Rain and wash-down water must stay out of the seam between a drone's two body shells. This seal closes the seam along one flank, from arm to arm. There are two per drone, 1,000 a year.

From the body's centre, in plan: the flank is flat at x = 153 mm. Faces at 45° lie 169 mm from the centre, and the corners between them have a radius of about 22 mm. An arm leaves through the middle of each 45° face, in a rubber grommet whose sides are 24 mm from the arm's axis. The seal meets a grommet at each end.

Both shell rims are 2 mm thick and stand 1.5 mm apart when closed. The upper shell comes off for service, so the seal must stay on the lower one. Expect sun and spray chemicals.

A soft strip suits this seam, since the rims are thin formed plastic and won't be perfectly flat. I use self-adhesive foam sheet, cut on a steel-rule die. It must be closed-cell EPDM: open-cell foam would soak water through, while this takes up hardly any and stands sun and water-based sprays. Oily sprays swell it, so they should be wiped off. The die gives the corners their shape, so nobody has to bend a straight strip round them, where it would pucker.

The sheet is 2.5 mm thick and closes to 1.5 mm, a squeeze of 40%. That leaves it some spring where the gap runs wide.

The strip is 4 mm wide over a 2 mm rim. It stands 0.5 mm proud outside and reaches 1.5 mm past the rim inside, so a slightly misplaced strip or shell still lands on foam.

Each end is cut parallel to its arm, 23.5 mm from the arm's axis, so that it presses 0.5 mm into its grommet. Foam squeezed in thickness hardly spreads sideways, so an end cut even 0.2 mm short of the grommet would leave water a way in.

The part in build123d (millimetres):

```python
"""Side seal."""

from math import radians, sqrt, tan
from build123d import *

DRAFT = 1


def lean(height, angle=DRAFT):
    return height * tan(radians(angle))


def mirrored(half):
    """The whole outline from its half on +x."""
    return [*half, *((-p[0], *p[1:]) for p in reversed(half))]


SHELL_DRAFT = 4
SEAL_T = 2.5
SHELL_X = 153
SHELL_Y = 180
SHELL_DIAGONAL = 169
SHELL_CORNER = 16
ARM_NOTCH = 24


def outline(points, plane=Plane.XY):
    """A closed sketch through points (x, y), or (x, y, radius) at a rounded corner."""
    if sum(a[0] * b[1] - a[1] * b[0] for a, b in zip(points, [*points[1:], points[0]])) < 0:
        points = points[::-1]
    with BuildSketch(plane) as sketch:
        Polygon(*(p[:2] for p in points), align=None)
        for x, y, radius in (p for p in points if len(p) == 3):
            fillet(sketch.vertices().sort_by_distance((x, y, 0))[0], radius)
    return sketch.sketch


def level(z):
    return Plane.XY.offset(z)


def shell_plan(inset, z):
    """The eight-sided plan of both shells at the height z from their seam."""
    inset += lean(abs(z), SHELL_DRAFT)
    x, y, both = SHELL_X - inset, SHELL_Y - inset, (SHELL_DIAGONAL - inset) * sqrt(2)
    half = [(both - y, -y), (x, x - both), (x, both - x), (both - y, y)]
    return outline(mirrored([(*p, SHELL_CORNER + lean(80, SHELL_DRAFT) - inset) for p in half]), level(z))


toward = 0

tip = (ARM_NOTCH - 0.5) * sqrt(2)  # where the two end cuts would meet; each end presses 0.5 into its grommet
with BuildPart() as part:
    extrude(shell_plan(-0.5, 0), SEAL_T)
    extrude(shell_plan(3.5, 0), SEAL_T, mode=Mode.SUBTRACT)
    extrude(outline([(tip, 0), (tip + 250, -250), (tip + 250, 250)]).rotate(Axis.Z, toward), SEAL_T, mode=Mode.INTERSECT)

result = part.part
```
